This is the horizontal tail, with elevator, of a model airplane that weighs 0.63 kg.

Datum: the front fixing post, at the height of the boom's flat seat. The tail lies on that seat, which is 16 mm wide and ends 64 mm aft. The boom's foam lies flush beside it, about 30 mm wide in all, and ends 70 mm aft. A step in the boom stands 23 mm ahead. On top sits the fin's foot, 10 mm above the seat. Two posts of 6.2 mm pass down through your part, at 0 and 56 mm aft, and clamp it. A plug on a plate of 18 × 11 × 1.5 mm is set into the underside, 28 mm aft.

The elevator swings 20° each way. Its servo, with a case of 21.5 × 11.6 × 20 mm and a 9 mm arm, sits in the tail and works through a rod with 61 mm between pivots, and a horn under the elevator, 40.5 mm to starboard. The horn's base of 20 × 11 mm and a back plate of 16 × 11 mm are screwed together through the foam, by two bosses of 3.6 mm. With full elevator at 20 m/s the tail carries 7 N. Area at least 0.040 m², span up to 450 mm. 20,000 a year, used outdoors.

So far behind the wing every gram counts, so the tailplane is one solid moulding of bead foam at 35 g/L, about 13 g.

Its thickness is the 10 mm between seat and foot. The span of 402 mm gives 0.045 m². The hinge line lies 71 mm aft, just clear of the boom's end, so the elevator runs through from tip to tip and one servo moves all of it. It is 38 mm deep in the middle and 29 mm near the tips. It bends on a crushed web 0.6 mm thick and 2 mm long, strained 5.2% at 20°.

The servo lies flat in a pocket from below, under a 3.5 mm roof, so the top stays closed there. A channel takes its lead to the plug, with a window above the plug where the lead turns.

The section through the middle is the weakest: the post holes, the window, the channel and the plug's recess leave about 890 mm³. Half the load, 3.5 N at 91 mm, puts 320 N·mm on it, which gives 0.36 MPa if seat and foot carry nothing. Beside the servo, 250 N·mm on about 1035 mm³ gives 0.24 MPa if the servo carries nothing. Both need a load test.

CAD program (CadQuery, mm):

```python
"""Tailplane. X runs aft from the hinge line, 71 mm behind the front post; Y to starboard; Z up from mid-thickness, 5 mm above the seat.
TAIL_HINGE, TAIL_SCREWS and ELEVATOR_PLUG_X are stations, counted from the airplane's nose."""

import math
import cadquery as cq

SIDES = (-1, 1)
TAIL_HINGE, TAIL_T, TAIL_EDGE = 851, 10, 3
TAIL_ROWS = [(0, -93), (15, -92), (146, -73), (188, -53)]  # span, leading edge
TAIL_TIP, ELEVATOR, ELEVATOR_OUTER, ELEVATOR_STEP = 201, 38, 29, (149, 156)
WEB_T = 0.6
WEB_LAND = 2
GROOVE_ANGLE = 16
RIB_T = 1.5
HOLDER_L = 18
HOLDER_W = 11
TAIL_SCREWS = (780, 836)
ELEVATOR_PLUG_X = 808
POST_D = 6.2
LEAD_WINDOW, LEAD_LAND, LEAD_RAMP = (9, -2, 5.5), 1.2, 45  # over the elevator's plug, under the fin foot: length, port and starboard edge; the land and slope of its roof toward the servo
SERVO_L = 21.5
SERVO_W = 11.6
SERVO_DOWN = 14
SERVO_AXIS = 5.8
SERVO_EARS = 29
SERVO_EAR_T = 2
SERVO_TOP = 9.5
SERVO_ROOF = 3.5  # foam over the tail servos
ARM_HUB, ARM_T, ARM_TOP, ARM_HOLES = 7, 1.5, 13.3, (9, 12)
LINK_L = 61
WIRE_JOG = 4.8
HORN_HOLE_X = 7
HORN_H = 11
HORN_X = (4, 24)
HORN_W = 11
HORN_GRIP = 5.6
HORN_SCREWS, HORN_BOSS, HORN_PLATE_X = [(11.5, 3.3), (20.5, -3.3)], 3.6, 8
FOAM_BITE = 0.5  # screws draw horn plates and fin foot so far into the foam
ELEVATOR_ROD_Y = 40.5

ROUND_OFF = [(math.sin(math.radians(a)), math.cos(math.radians(a))) for a in (0, 20, 40, 60, 78)]  # a quarter circle, for tips


def plate_section(front, hinge, rear, thick, edge=TAIL_EDGE):
    """A tail section from the point front over hinge to rear: an elliptic nose, flat sides, and a tapered control surface."""
    front, hinge, rear = cq.Vector(*front), cq.Vector(*hinge), cq.Vector(*rear)
    up, flat = cq.Vector(0, 0, thick / 2), (hinge - front) * 0.3
    edges = []
    for side in SIDES:
        corners = [front + flat + up * side, hinge + up * side, rear + cq.Vector(0, 0, side * edge / 2)]
        edges += [
            cq.Edge.makeBezier([front, front + up * (0.6 * side), front + flat * 0.35 + up * side, corners[0]]),
            cq.Edge.makeLine(corners[0], corners[1]),
            cq.Edge.makeLine(corners[1], corners[2]),
        ]
    edges.append(cq.Edge.makeLine(rear - cq.Vector(0, 0, edge / 2), rear + cq.Vector(0, 0, edge / 2)))
    return cq.Wire.assembleEdges(edges)


def straight(front, rear):
    """front, the point on the hinge line X = 0 between them, and rear."""
    return front, (0, front[1] + (rear[1] - front[1]) * front[0] / (front[0] - rear[0])), rear


def tail_skin():
    (y_last, x_last), reach = TAIL_ROWS[-1], TAIL_T * 0.4
    rows = [straight((x, y), (ELEVATOR, y if y < y_last else TAIL_TIP - reach + 1)) for y, x in TAIL_ROWS]
    panel = cq.Solid.makeLoft([plate_section(*row, TAIL_T) for row in rows], True)
    tip_rows = [
        (straight((x_last + reach * (out / 2 + 1 - full), y_last + reach * out), (ELEVATOR, TAIL_TIP - reach + 1 + reach * out)), full)
        for out, full in ROUND_OFF
    ]
    tip = cq.Solid.makeLoft([plate_section(*row, TAIL_T * full, TAIL_EDGE * full) for row, full in tip_rows])
    step = (
        cq.Workplane("XY")
        .polyline([
            (ELEVATOR + 4, ELEVATOR_STEP[0] - 3),
            (ELEVATOR + 4, TAIL_TIP + 5),
            (ELEVATOR_OUTER - 7, TAIL_TIP + 5),
            (ELEVATOR_OUTER, TAIL_TIP - 3),
            (ELEVATOR_OUTER, ELEVATOR_STEP[1]),
        ])
        .close()
        .extrude(TAIL_T, both=True)
    )
    return cq.Workplane(obj=panel).union(cq.Workplane(obj=tip)).cut(step).mirror("XZ", union=True)


def slab(x0, x1, y0, y1, z0, z1, radius=0, draft=0):
    """A block drawn from height z0 to z1, up or down, narrowing by the draft."""
    profile = cq.Sketch().rect(x1 - x0, y1 - y0)
    if radius:
        profile = profile.vertices().fillet(radius).reset()
    plane = cq.Plane(origin=((x0 + x1) / 2, (y0 + y1) / 2, z0), xDir=(1, 0, 0), normal=(0, 0, z1 - z0))
    return cq.Workplane(plane).placeSketch(profile).extrude(abs(z1 - z0), taper=draft)


def disc(x, y, d, z0, z1, draft):
    """A round hole drawn up from height z0 to z1, narrowing by the draft."""
    height = z1 - z0
    cone = cq.Solid.makeCone(d / 2, d / 2 - height * math.tan(math.radians(draft)), height, cq.Vector(x, y, z0))
    return cq.Workplane(obj=cone)


def servo_pockets():
    """The foam's pockets for the servo's case, ears and arm."""
    z = TAIL_T / 2 - SERVO_ROOF - SERVO_W / 2
    drop = z - ARM_HOLES[0] + HORN_GRIP / 2 + HORN_H
    x = HORN_HOLE_X - math.sqrt(LINK_L**2 - drop**2)
    y = ELEVATOR_ROD_Y - (ARM_TOP - ARM_T / 2 - WIRE_JOG / 2)
    floor = z + SERVO_W / 2
    fore, aft = x - SERVO_AXIS, x + SERVO_L - SERVO_AXIS
    ear = (SERVO_EARS - SERVO_L) / 2
    return [
        slab(fore - 0.5, aft + 0.5, y - SERVO_DOWN - 0.5, y + SERVO_TOP + 0.5, -9, floor, draft=1),
        slab(fore - ear - 0.5, aft + ear + 0.5, y - 0.5, y + SERVO_EAR_T + 0.5, -9, floor, draft=1),
        slab(x - 9.5, x + 9.5, y + SERVO_TOP, y + ARM_TOP + 2.6, -9, z + ARM_HUB / 2 + 1, 1.5, 1),
    ]


def horn_pockets():
    """The seat of the horn with its two holes, and the seat of the back plate."""
    seat = HORN_GRIP / 2
    port, starboard = ELEVATOR_ROD_Y - HORN_W / 2 - 1, ELEVATOR_ROD_Y + HORN_W / 2 + 1
    return [
        slab(HORN_X[0] - 1, HORN_X[1] + 1, port, starboard, -9, -seat, 2, 3),
        *(disc(x, ELEVATOR_ROD_Y + y, HORN_BOSS + 0.5, -seat - 1, HORN_GRIP - seat + 1, 1) for x, y in HORN_SCREWS),
        slab(HORN_PLATE_X - 1, HORN_X[1] + 1, port, starboard, 9, HORN_GRIP + FOAM_BITE - seat, 2, 3),
    ]


def hinge_groove(way):
    """One of the two V grooves that leave a hinge's web, above (1) or below (-1) it."""
    flare = WEB_LAND / 2 + 9 * math.tan(math.radians(GROOVE_ANGLE))
    low, high = way * WEB_T / 2, way * (WEB_T / 2 + 9)
    return (
        cq.Workplane("XZ")
        .polyline([(-WEB_LAND / 2, low), (WEB_LAND / 2, low), (flare, high), (-flare, high)])
        .close()
        .extrude(TAIL_TIP + 2, both=True)
    )


def lead_window(x):
    """The room in which the elevator's lead rises from its plug and turns down to the servo."""
    (length, port, starboard), roof, top = LEAD_WINDOW, TAIL_T / 2 - LEAD_LAND, TAIL_T / 2 + 1
    return (
        cq.Workplane("YZ")
        .workplane(offset=x - length)
        .polyline([
            (port - 1, 0),
            (starboard + roof / math.tan(math.radians(LEAD_RAMP)), 0),
            (starboard, roof),
            (starboard - 0.1, top),
            (port - 1, top),
        ])
        .close()
        .extrude(2 * length)
        .intersect(slab(x - length / 2, x + length / 2, port, ELEVATOR_ROD_Y, 0, top, draft=3))
    )


def tail_pockets():
    low, x = -TAIL_T / 2, ELEVATOR_PLUG_X - TAIL_HINGE
    return [
        *horn_pockets(),
        *servo_pockets(),
        slab(x - HOLDER_L / 2 - 0.3, x + HOLDER_L / 2 + 0.3, -HOLDER_W / 2 - 0.3, HOLDER_W / 2 + 0.3, low - 1, low + RIB_T, 2),
        slab(x - 7, x + 6, -3.5, ELEVATOR_ROD_Y - 22, low - 1, -low - SERVO_ROOF, 2, 1),
        lead_window(x),
        *(disc(s - TAIL_HINGE, 0, POST_D + 0.6, low - 1, 1 - low, 0.5) for s in TAIL_SCREWS),
        hinge_groove(-1),
        hinge_groove(1),
    ]


tailplane = tail_skin()
for pocket in tail_pockets():
    tailplane = tailplane.cut(pocket)

result = tailplane
```
